- This piece closes the underside of a pool cleaner's body, carries its ballast and forms the lower half of the bearing for a big soft disc that turns freely.
- Heights are from the floor, positions from the disc's axis.
- Body above: level flange face at z 20, radius 65 mm. Four bosses at x ±25, y ±43, 5.8 mm across their tips, end at z 11.5, with screw pilots up to z 20.3 for ST2.9 x 13 screws (flange head 7.5 mm).
- Disc: hole 119.6 mm, its edge a bead 3.7 mm thick that reaches to radius 71 mm. It can pull down with 70 N.
- Ballast: flat steel ring, 5 mm thick, bore 66 mm, within radius 55.2 mm, notched round the bosses; the body holds it down at z 16.5.
- Soft foot pad below: top of its slab at z 9.5, top of its rim, 118.4 mm inside, at z 14. The screws also hold the pad: its four holes are 5.7 mm wide above seats for the heads at z 6.4.
- Water enters through a 66 mm mouth in the middle.
- 100,000 a year, in chlorinated water.

One ASA moulding does the three jobs. A 2 mm floor with a 66 mm mouth carries the ballast at z 11.5. A neck of 118 mm diameter rises to the body's flange and guides the disc with 0.8 mm of radial play.

A ledge out to radius 68 mm has its top at z 15.3. That leaves a 4.7 mm groove for the 3.7 mm bead, so the disc has 1 mm to turn in. With 70 N all at its edge, the 1.3 mm ledge sees 70 / (2π x 59) x 9 x 6 / 1.3² = 6 MPa, and the pad's rim backs it up.

Screws tightened on a soft pad would work loose. Hard spacers of 5.4 mm therefore pass through the pad to z 6.7 and take the heads. From there a 13 mm screw ends 0.6 mm short of the pilot's bottom. Collars 2.5 mm high centre the bosses with about 0.25 mm a side.

It is injection moulded and parts under the ledge, with a core for the inside.

The part in CadQuery (millimetres):

```python
"""Bottom cover."""

import cadquery as cq

locating_play = 0.15
lead_in = 0.5
flange_z = 20
boss_d, boss_at = 6, (25, 43)
clear_d = 3.4
foot_screw_z = 6.7
neck_r, cover_z, cover_t, mouth_r = 59, 9.5, 2, 33
collar_t, collar_h, spacer_d = 1.3, 2.5, 5.4
ledge_r, ledge_t = 68, 1.3
pad_h = 14
foot_screws = [(sx * boss_at[0], sy * boss_at[1]) for sx in (1, -1) for sy in (1, -1)]


def turned(corners):
    """A section (radius, z) turned about Z."""
    return cq.Workplane("XZ").polyline(corners).close().revolve(360, (0, 0, 0), (0, 1, 0))


def make_bottom_cover():
    top, inner = cover_z + cover_t, neck_r - 2.4
    ledge = [(neck_r + 0.1, pad_h), (ledge_r, pad_h), (ledge_r - 0.05, pad_h + ledge_t), (neck_r, pad_h + ledge_t)]
    # neck and ledge are the bearing of the disc
    cover = turned([(mouth_r, cover_z), (neck_r, cover_z), *ledge, (neck_r - 0.1, flange_z), (inner + 0.2, flange_z), (inner, top), (mouth_r + 0.1, top)])
    cover = cover.edges("%CIRCLE").filter(lambda e: abs(e.radius() - inner) < 0.01).fillet(1)
    # collars take the body's bosses; spacers through the soft pad take the screws' heads
    r = boss_d / 2 + locating_play
    collar = turned([(r, top - 0.5), (r + collar_t + 0.1, top - 0.5), (r + collar_t, top + collar_h), (r + 0.3, top + collar_h), (r, top + collar_h - lead_in)])
    spacer = turned([(0, foot_screw_z), (spacer_d / 2 - 0.1, foot_screw_z), (spacer_d / 2, cover_z), (0, cover_z)])
    for x, y in foot_screws:
        cover = cover.union(collar.translate((x, y, 0))).union(spacer.translate((x, y, 0)))
    holes = cq.Workplane("XY").pushPoints(foot_screws).circle(clear_d / 2).extrude(flange_z)
    return cover.cut(holes)


result = make_bottom_cover()
```
